- The driven side of a robot's upper arm. Datum: shoulder axis and inner face; s toward the elbow, t toward the back.
- A steel hub, 22 mm across, drives it with up to 3.6 N m. The hub's end lies 0.7 mm beyond the inner face, with four M3 threads at radius 8.3, at 45° to s.
- The 8 mm motor shaft passes through, with a 3 mm wide key on the front side reaching 5.2 mm from the axis.
- A fixed bush, 22 mm bore and 29 mm flange, rubs on the outer face round the shoulder.
- Elbow pin, 5.98 mm, at s 200.
- Two spacer bars with M3 threads at s 43.5 and 154.5, t 0. Cover screws, M3, at s 53 and 143, t 51.
- Cable clips, M3, at s 16, 101 and 187, t 41.5.
- A 6 x 3 mm home magnet is needed 30 mm from the shoulder, 135° from s toward the back.
- Home is with the arm upright. If the arm runs 2° past it, the plate must land, right below the magnet, on a fixed foot whose level top lies 27.4 mm below the shoulder axis.
- The motor's lead, 3 mm thick, crosses the plate's plane 24 mm from the shoulder: 160° from s toward the back at home, 245° at the full lean of 85°.
- 400 a year.

The bush settles the shoulder: nothing may stand above the outer face there. I use four countersunk M3 screws into the hub. At 3.6 N m each carries 3.6 / (4 × 0.0083) = 108 N, mostly by friction under the clamped face. A recess 22 mm across and 0.7 mm deep centres the hub.

The shaft passes through an 8.6 mm hole. A notch 4 mm wide, reaching 7 mm from the axis, lets the key through, so the motor can be drawn out with its key in place.

The plate is 3 mm 6061-T6, laser cut, then milled for recess and countersinks. The elbow pin's 6 mm hole is reamed, as it leaves the pin only 0.02 mm. Two 70 x 25 mm windows lighten it. The magnet sits beyond the round shoulder end, so the outline grows a small lug of 5.5 mm radius, with a 6.1 mm hole for gluing it in. The lug's round end is also the stop that lands on the foot. At 3.6 N m it presses there with 3.6 / 0.0205 = 176 N. Taken as a free beam 6.1 mm long, the 2.45 mm wall under the hole then sees 89 MPa, a third of the alloy's yield. Clip and cover screws go into threads cut in the plate, which saves loose nuts inside the arm.

CAD program (build123d, mm):

```python
"""Right upper plate."""

import math
from build123d import *

LEFT, RIGHT = -1, 1
HIGH = (Align.CENTER, Align.CENTER, Align.MAX)


def polar(r, angle):
    return (r * math.cos(math.radians(angle)), r * math.sin(math.radians(angle)))


def ring_of(r, first=45, count=4):
    return [polar(r, first + k * 360 / count) for k in range(count)]


def handed(points, way):
    """A right-hand plate is drawn from its own outer side, so its second coordinate runs the other way."""
    return [(p[0], -way * p[1], *p[2:]) for p in points]


CLEAR = {3: 3.4, 4: 4.5, 5: 5.5}
SINK = {3: 6.8, 4: 9.0, 5: 11.2}  # ISO 10642 heads
lead_in = 0.3
edge_break = 0.3  # only for a plate too long for the tumbler; not cut here
upper_length = 200
lean_range = (0, 85)
switch_r = 30
switch_angle = 225
magnet_hole_d = 6.1
arm_magnet = polar(switch_r, switch_angle - 90 + lean_range[0])
hub_d = 22
hub_screws = ring_of(8.3)
arm_recess = 0.7
shaft_clear_d = 8.6
magnet_lug_r = 5.5
pin_d = 6
plate_t = 3
window_w = 25
upper_front, upper_back = -5, 55
upper_edge = [(0, 0, 17), (28, upper_front - 20, -20), (170, upper_front - 14, -14), (203, 4, 25), (212, 31, 7), (202, 42, -3.5), (194, upper_back - 4, 4), (9, upper_back - 8, 8)]
upper_windows = [(61, 24.5, 70), (147, 24.5, 70)]
upper_standoffs = [(43.5, 0), (154.5, 0)]
upper_cover_screws = [(53, 51), (143, 51)]
upper_clips = [(16, 41.5, -28), (101, 41.5, 0), (187, 41.5, 0)]  # place and tilt


def on(points, z=0):
    return [Pos(p[0], p[1], z) for p in points]


def under(points, z=0):
    return [place * Rot(180, 0, 0) for place in on(points, z)]


def drill(places, d, depth):
    with Locations(*places):
        Cylinder(d / 2, depth, align=HIGH, mode=Mode.SUBTRACT)


def sink(places, d):
    with Locations(*places):
        Cone(0, d / 2, d / 2, align=HIGH, mode=Mode.SUBTRACT)


def countersunk(places, size, depth, d=None):
    drill(places, d or CLEAR[size], depth)
    sink(places, SINK[size])


def seat(places, d, depth):
    drill(places, d, depth)
    with Locations(*places):
        Cone(d / 2, d / 2 + lead_in, lead_in, align=HIGH, mode=Mode.SUBTRACT)


def belt(circles, way=LEFT):
    """The outline that runs anticlockwise round circles (x, y, r); a negative r is a hollow."""
    circles = handed(circles, way)[::-way]
    lines = []
    for (x0, y0, r0), (x1, y1, r1) in zip(circles, circles[1:] + circles[:1]):
        out = math.degrees(math.atan2(y1 - y0, x1 - x0) - math.acos((r0 - r1) / math.hypot(x1 - x0, y1 - y0)))
        lines.append((Vector(x0, y0) + polar(r0, out), Vector(x1, y1) + polar(r1, out)))
    with BuildSketch() as outline:
        with BuildLine():
            for (start, end), (following, _) in zip(lines, lines[1:] + lines[:1]):
                Line(start, end)
                TangentArc(end, following, tangent=end - start)
        make_face()
    return outline.sketch


def link_plate(edge, windows, standoffs, cover_screws, way, broken=False):
    """Outline, windows, spacer bar holes and threaded holes, drawn with the outer face up."""
    extrude(belt(edge, way), plate_t)
    with BuildSketch() as slots:
        for s, t, length in handed(windows, way):
            with Locations((s, t)):
                SlotOverall(length, window_w)
    extrude(slots.sketch, plate_t, mode=Mode.SUBTRACT)
    if broken:
        chamfer(edges().filter_by(Plane.XY), edge_break)
    countersunk(on(handed(standoffs, way), plate_t), 3, plate_t)
    drill(on(handed(cover_screws, way), plate_t), 3, plate_t)


key_notch_w, key_notch_reach = 4, 5

lug = [(-9, 31, -5), (*arm_magnet, magnet_lug_r), (-24, 7, -6)]  # carries the home magnet, lands on the fixed foot past home and clears the motor's lead
with BuildPart() as plate:
    link_plate([*upper_edge, *lug], upper_windows, upper_standoffs, upper_cover_screws + upper_clips, RIGHT)
    seat(under([(upper_length, 0)]), pin_d, plate_t)
    seat(under([(0, 0)]), hub_d, arm_recess)
    drill([Pos(0, 0, plate_t)], shaft_clear_d, plate_t)
    with BuildSketch():
        with Locations((0, key_notch_reach / 2)):
            SlotCenterToCenter(key_notch_reach, key_notch_w, rotation=90)
    extrude(amount=plate_t, mode=Mode.SUBTRACT)
    countersunk(on(hub_screws, plate_t), 3, plate_t)
    drill(on(handed([arm_magnet], RIGHT), plate_t), magnet_hole_d, plate_t)

result = plate.part
```
